- What it does: closes the rear of a servo motor on a robot's shoulder against dust, splashes and fingers.
- Datum: the motor's axis on the machined seat, heights measured outward.
- Seat: about 172 mm square with 40 mm corner radii, round an opening 144 mm square.
- Four M5 threads, 10 mm deep, lie 78 mm from the axis, at the middle of each side.
- Inside, the motor is 130 mm square up to a height of 18 mm, then 129 mm in diameter up to 50 mm, and 77 mm up to 74 mm. Its plugs, and the leads that run down its corners, stay within 66 mm of the axis in x and y and below 74 mm.
- It moves with the robot and carries no load.
- It comes off for motor service.
- 60 a year.

At 60 a year a mould for a deep shell doesn't pay, and folded sheet would need welded corners. I print it from PA12 powder, which needs no tool and allows the screw columns inside.

The shell is 173 mm square with 40 mm corners, so it follows the seat. It is 82 mm deep with a 3 mm wall. That leaves 79 mm inside, 5 mm over the end of the motor. The outer edge is rounded by 18 mm, and the sides lean in by 1.5°.

The screws sit at the bottom of sunk columns, on feet 8 mm thick. M5 screws of 16 mm then reach 8 mm into the seat; from the outer face they would have to be some 90 mm long. The columns are 13.5 mm in diameter and stay 6 mm clear of the square motor body. The part is painted after printing.

CAD program (CadQuery, mm):

```python
"""J2 motor cover."""

import cadquery as cq

DRAFT = 1.5
SHROUD = 176
SHROUD_R = 34
J2_COVER_D, J2_COVER_BOLTS = 82, 156
COVER_WALL, COVER_FOOT = 3, 8
CLEAR = {3: 3.4, 4: 4.5, 5: 5.5, 6: 6.6, 8: 9, 10: 11, 12: 13.5, 16: 17.5}
HEAD = {3: 5.5, 4: 7, 5: 8.5, 6: 10, 8: 13, 10: 16, 12: 18, 16: 24}


def oblong(width, height, radius):
    return cq.Sketch().rect(width, height).vertices().fillet(radius)


def boss(diameter, start, end, pcd):
    """Cylinders between two heights, on a bolt circle of four."""
    return (
        cq.Workplane("XY", origin=(0, 0, min(start, end)))
        .polarArray(pcd / 2, 0, 360, 4)
        .circle(diameter / 2)
        .extrude(abs(end - start))
    )


def drafted(face, depth, edge):
    """A block that narrows from z = 0 toward -z, with its far edge rounded."""
    return (
        cq.Workplane("YX")
        .placeSketch(face)
        .extrude(depth, taper=DRAFT)
        .faces("<Z")
        .edges()
        .fillet(edge)
    )


def cover(face, inside, depth, edge, pcd, size):
    """A shell that stands on z = 0 and closes toward -z; its screws lie at the bottom of sunk columns."""
    outer = drafted(face, depth, edge)
    columns = boss(HEAD[size] + 5, 0, -depth, pcd).intersect(outer)
    return (
        outer.cut(drafted(inside, depth - COVER_WALL, edge - COVER_WALL))
        .union(columns)
        .cut(boss(HEAD[size] + 1.5, -COVER_FOOT, -depth, pcd))
        .cut(boss(CLEAR[size], 0, -COVER_FOOT, pcd))
    )


def make_j2_cover():
    size, room = SHROUD - 3, SHROUD - 3 - 2 * COVER_WALL
    return cover(
        oblong(size, size, SHROUD_R + 6),
        oblong(room, room, SHROUD_R + 6 - COVER_WALL),
        J2_COVER_D,
        18,
        J2_COVER_BOLTS,
        5,
    )


result = make_j2_cover()
```
